Shaft for a 4,000 rpm servo motor, 3,000 a year. Stations are in mm from the mounting face, positive toward the gearbox.

- Pinion sleeve: bore 25 H6, from 10 to 60; key 8 × 7 × 40; an M8 screw through the sleeve reaches back to station 45.
- Oil seal lip, 40 bore: 2 to 9.
- Front bearing, 45 bore: −24 to −5, circlip in front.
- Rotor core, bore 50.06, with an inward tab 5.9 wide that reaches radius 22.9: −44 to −134, between two 6 mm rings. An M45 × 1.5 nut clamps it from behind and must follow a core up to 2 mm short.
- Brake hub, 35 bore: −178 to −154; key 10 × 8 × 20; circlip behind.
- Rear bearing, 30 bore: −203 to −187, circlip behind.
- Angle sensor, 17 bore: −237 to −211; key 5 × 5 × 12, in line with the core's tab; M15 × 1 nut.

Torque is 75 N m from core to pinion and 55 N m from brake to pinion. The pinion must run true to the bearings.

Everything except the pinion's side has to slide on from the rear, so diameters fall from a 54 mm collar: 50, 45, 35, 30, 22, 17 and 15. Toward the gearbox they fall to 45, 40 and 25. The collar, from −38 to −24, stops both the front ring and the bearing.

Tempered 42CrMo4 bar is turned, and the seal's track is hardened. All seats are then ground in one holding, which keeps the pinion's nose true to both bearings. Relief grooves let the wheel reach the shoulders. The holding needs a 60° centre at each end. A bare M8 hole in the nose couldn't carry the shaft true, so that hole's mouth has a 60° countersink 12 mm across; it takes 3.5 mm of thread and leaves the screw 11.5 mm.

The nose is 24.99 mm. Its 4 mm deep keyway leaves a 21 mm core round the screw's thread, where 75 N m gives about 42 MPa. Bearing seats are 0.01 mm over size.

The core's seat ends at −138, 2 mm inside the rear ring, so the nut can follow a short stack. Its keyway is open at the rear for the tab. All keyways face one way, which lines up sensor and core.

CAD program (build123d, mm):

```python
"""Shaft. z = 0 lies in the flange's face; the keyways face +X."""

import functools
import math
from build123d import *

LOCATE = 0.03  # play of the brake hub and of the angle sensor on their seats
PINION_PLAY = 0.01  # H6/h5, both ground
BEARING_GRIP = 0.01  # k5
LEAD_IN = 0.5
PITCH = {3: 0.5, 4: 0.7, 5: 0.8, 6: 1, 8: 1.25, 10: 1.5, 12: 1.75}
SEAL_BORE = 40
FRONT_BEARING, FRONT_BEARING_AT = (45, 85, 19), -24  # 6209
REAR_BEARING, REAR_BEARING_AT = (30, 62, 16), -203  # 6206
STACK_AT = -44
CORE_SHEET_T, CORE_SHEETS = 0.5, 180
CORE_L = CORE_SHEET_T * CORE_SHEETS
CORE_END = STACK_AT - CORE_L
CORE_BORE = 50
BALANCE_T = 6
CORE_NUT, CORE_TAKE_UP = (45, 1.5, 65, 10, 6), 2  # KM9: thread, pitch, outside, thickness, slots; it follows the stack's height
CORE_SEAT_END = CORE_END - BALANCE_T + CORE_TAKE_UP
CORE_KEYWAY_W, CORE_KEYWAY_DEPTH = 6, 2.4
PINION_AT = 10
NOSE_D = 25
NOSE_END = 60
NOSE_TAP = 23
NOSE_CENTRE_D = 12  # the tapped hole's mouth is the front centre for grinding
PINION_KEY, PINION_KEY_AT = (8, 7, 40, 4), 35  # DIN 6885: width, height, length, depth in the shaft
HUB_BORE, HUB_L, HUB_AT, HUB_KEY = 35, 24, -178, (10, 8, 20, 5)
RESOLVER_AT = -211
RESOLVER_L = 26
RESOLVER_STEP = 12
RESOLVER_BORE = 17
RESOLVER_KEY = (5, 5, 12, 3)
RESOLVER_NUT = (15, 1, 25, 5, 4)  # KM2
COLLAR_D, COLLAR_END, SHAFT_END = 54, STACK_AT + BALANCE_T, -243
FRONT_STEPS = [
    (FRONT_BEARING[0] + BEARING_GRIP, FRONT_BEARING_AT, 0),
    (SEAL_BORE, 0, PINION_AT),
    (NOSE_D - PINION_PLAY, PINION_AT, NOSE_END),
]
REAR_STEPS = [
    (CORE_BORE, COLLAR_END, CORE_SEAT_END),
    (CORE_NUT[0], CORE_SEAT_END, HUB_AT + HUB_L),
    (HUB_BORE - LOCATE, HUB_AT + HUB_L, REAR_BEARING_AT + REAR_BEARING[2]),
    (REAR_BEARING[0] + BEARING_GRIP, REAR_BEARING_AT + REAR_BEARING[2], REAR_BEARING_AT - 4.5),
    (22, REAR_BEARING_AT - 4.5, RESOLVER_AT),
    (RESOLVER_BORE - LOCATE, RESOLVER_AT, RESOLVER_AT - RESOLVER_L + 2),
    (RESOLVER_NUT[0], RESOLVER_AT - RESOLVER_L + 2, SHAFT_END),
]
CIRCLIPS = {45: (1.75, 42.5, 6.7, 4.7, 2.5, 5, 5.6), 35: (1.5, 33, 5.6, 3.9, 2.5, 5, 5), 30: (1.5, 28.6, 5, 3.5, 2, 4, 4.2)}  # DIN 471
CIRCLIP_AT = {45: FRONT_BEARING_AT + FRONT_BEARING[2], 35: HUB_AT - CIRCLIPS[35][0], 30: REAR_BEARING_AT - CIRCLIPS[30][0]}
RELIEF_W, RELIEF_DEPTH, CENTRE_D = 2, 0.3, 5
SHAFT_THREADS = [(CORE_NUT, REAR_STEPS[1]), (RESOLVER_NUT, REAR_STEPS[-1])]
GROUND_STEPS = [*FRONT_STEPS, *(REAR_STEPS[k] for k in (0, 2, 3, 5))]
SHAFT_GROOVES = [  # floor diameter, rear wall, width
    *[(round(d) - 2 * RELIEF_DEPTH, shoulder if end > shoulder else shoulder - RELIEF_W, RELIEF_W) for d, shoulder, end in GROUND_STEPS],
    *[(CIRCLIPS[d][1], at - 0.1 * (at < COLLAR_END), CIRCLIPS[d][0] + 0.1) for d, at in CIRCLIP_AT.items()],
    *[(d - 1.6 * pitch, shoulder - 2 * pitch, 2 * pitch) for (d, pitch, *_), (_, shoulder, _) in SHAFT_THREADS],
]


def tan(degrees):
    return math.tan(math.radians(degrees))


def half_section(*points):
    """The (radius, z) outline of a turned shape; a third number rounds that corner."""
    with BuildSketch() as section:
        Polygon(*[p[:2] for p in points], align=None)
        for p in points:
            if len(p) > 2:
                fillet(section.vertices().sort_by_distance((*p[:2], 0))[0], p[2])
    return Plane.XZ * section.sketch


def ring_section(bore, outside, z0, z1, edge=0.0):
    """Half section of a ring, with its four edges chamfered."""
    a, b = bore / 2, outside / 2
    if not edge:
        return half_section((a, z0), (b, z0), (b, z1), (a, z1))
    return half_section((a + edge, z0), (b - edge, z0), (b, z0 + edge), (b, z1 - edge), (b - edge, z1), (a + edge, z1), (a, z1 - edge), (a, z0 + edge))


def drilled_depth(thread, depth):
    return depth + 3 * PITCH[thread]


@functools.cache
def tapped_hole(thread, depth):
    """A blind thread that runs down from z = 0, with the tap drill's hole and point below it."""
    core, deep = round(thread - PITCH[thread] + 0.01, 1) / 2, drilled_depth(thread, depth)
    with BuildPart() as hole:
        revolve(half_section((0, 0), (thread / 2, 0), (thread / 2, -depth), (core, -depth), (core, -deep), (0, -deep - core / tan(70))), Axis.Z)
    return hole.part


def step_outline(steps):
    """(radius, z) along the steps, from the collar outward, with a lead-in at each end."""
    points = []
    for d, shoulder, end in steps:
        points += [(d / 2, shoulder), (d / 2, end - math.copysign(LEAD_IN, end - shoulder)), (d / 2 - LEAD_IN, end)]
    return points


def key_slot(key, station):
    """A keyway's outline on a plane whose x runs along the shaft."""
    with BuildSketch() as slot:
        with Locations((station, 0)):
            SlotOverall(key[2], key[0])
    return slot.sketch


def along_shaft(r):
    return Plane((r, 0, 0), x_dir=(0, 0, 1), z_dir=(1, 0, 0))


CORE_KEYWAY = (CORE_KEYWAY_W, 0, STACK_AT - CORE_SEAT_END + 1.5 * CORE_KEYWAY_W, CORE_KEYWAY_DEPTH)  # open at the rear, where the laminations go on
KEYWAYS = [  # key, station of its middle, diameter of the shaft there
    (PINION_KEY, PINION_KEY_AT, NOSE_D),
    (HUB_KEY, HUB_AT + HUB_L / 2 - 1, HUB_BORE),
    (RESOLVER_KEY, RESOLVER_AT - RESOLVER_STEP, RESOLVER_BORE),
    (CORE_KEYWAY, STACK_AT + CORE_KEYWAY_W / 2 - CORE_KEYWAY[2] / 2, CORE_BORE),
]

collar = [(COLLAR_D / 2, COLLAR_END), (COLLAR_D / 2, FRONT_BEARING_AT)]
centre = [(0, SHAFT_END + CENTRE_D / 2 / tan(30)), (CENTRE_D / 2, SHAFT_END)]
nose_centre = [(NOSE_CENTRE_D / 2, NOSE_END), (0, NOSE_END - NOSE_CENTRE_D / 2 / tan(30))]
with BuildPart() as shaft:
    revolve(half_section(*centre, *step_outline(REAR_STEPS)[::-1], *collar, *step_outline(FRONT_STEPS), *nose_centre), Axis.Z)
    for floor, rear, width in SHAFT_GROOVES:
        revolve(ring_section(floor, COLLAR_D, rear, rear + width), Axis.Z, mode=Mode.SUBTRACT)
    for key, station, d in KEYWAYS:
        extrude(along_shaft(d / 2 - key[3]) * key_slot(key, station), key[3] + 1, mode=Mode.SUBTRACT)
    with Locations((0, 0, NOSE_END)):
        add(tapped_hole(8, NOSE_TAP), mode=Mode.SUBTRACT)

result = shaft.part
```
